- Drives a cam from a gear motor. The motor's own bearing may carry torque only, no side load.
- Datum: the motor's mounting face. All distances run forward from it.
- Motor: 6 mm shaft, 21 mm long, with a flat on its last 12 mm. A boss round the shaft fills the first 6 mm.
- Rear bush: bore 12.02 mm, from 0 to 16 mm. Front bush: bore 8.02 mm, from 108 to 116 mm.
- The cam is bored 8 mm and clamps itself to the spindle. In one place it must seat at 26.5 mm; in the other it is set at 51 mm.
- Torque 0.7 N m. Side load up to 100 N at 29 mm, or 140 N at 58 mm if the second cam jams.
- One turn takes 1.7 s, a few hundred times a day.
- Two in each machine, 160 a year, all alike.

To keep side load off the motor, the spindle runs in both bushes and only borrows the motor's turn. It is turned from 303 stainless, which runs clean in sintered bronze.

The rear part is 11.96 mm for 20 mm, starting 0.5 mm clear of the motor's boss. It has 9.5 mm of its length in the rear bush. A 6 mm reamed bore, 15.5 mm deep, takes the motor shaft with 1 mm to spare. An M3 set screw, 12 mm from the end, lands on the shaft's flat, just outside the bush where a key can reach it.

At 26.5 mm the spindle steps down to 7.96 mm. That shoulder seats the first cam, and the second slides further along the same shaft, so one part serves both. The thin part is 89 mm long and ends 0.5 mm inside the front bush's outer face.

A jam of 140 N at 58 mm bends it with about 3500 N mm, or 71 MPa.

The part in build123d (millimetres):

```python
"""Cam spindle. z runs forward along its axis from its rear end, which lies 6.5 mm in front of the motor's mounting face."""

from build123d import *

UP, DOWN, FRONT, REAR, RIGHT, LEFT = (0, 0, 1), (0, 0, -1), (0, 1, 0), (0, -1, 0), (1, 0, 0), (-1, 0, 0)
ABOVE, BELOW, CUT = (Align.CENTER, Align.CENTER, Align.MIN), (Align.CENTER, Align.CENTER, Align.MAX), Mode.SUBTRACT
BULK_T = 8
HEAD_Y = 50
FACE_T = 8
CAM_BORE = 8
COUPLING = (11.96, 20)
COUPLING_Y = 6.5
COUPLING_SCREW = 12


def at(point, way=UP, x=None):
    """A place whose z points along way."""
    return Plane(point, x_dir=x or (FRONT if way in (LEFT, RIGHT) else RIGHT), z_dir=way).location


def drill(points, way, d, depth, sink=0):
    """Holes into a face that looks along way."""
    with Locations(*[at(p, way) for p in points]):
        Cylinder(d / 2, depth, align=BELOW, mode=CUT)
        if sink:
            Cone(d / 2, sink / 2, (sink - d) / 2, align=BELOW, mode=CUT)


def turned(*steps, start=0, edge=0.4):
    """A round piece along z from its steps (diameter, length), both ends chamfered."""
    with BuildPart() as piece:
        for d, length in steps:
            with Locations((0, 0, start)):
                Cylinder(d / 2, length, align=ABOVE)
            start += length
        if edge:
            ends = piece.edges().filter_by(GeomType.CIRCLE).group_by(Axis.Z)
            chamfer(ends[0] + ends[-1], edge)
    return piece.part


with BuildPart() as spindle:
    add(turned(COUPLING, (CAM_BORE - 0.04, BULK_T + 2 * HEAD_Y + FACE_T - 0.5 - COUPLING_Y - COUPLING[1])))
    drill([(0, 0, 0)], DOWN, 6, 15.5)
    drill([(0, -COUPLING[0] / 2, COUPLING_SCREW)], REAR, 3, COUPLING[0] / 2)

result = spindle.part
```
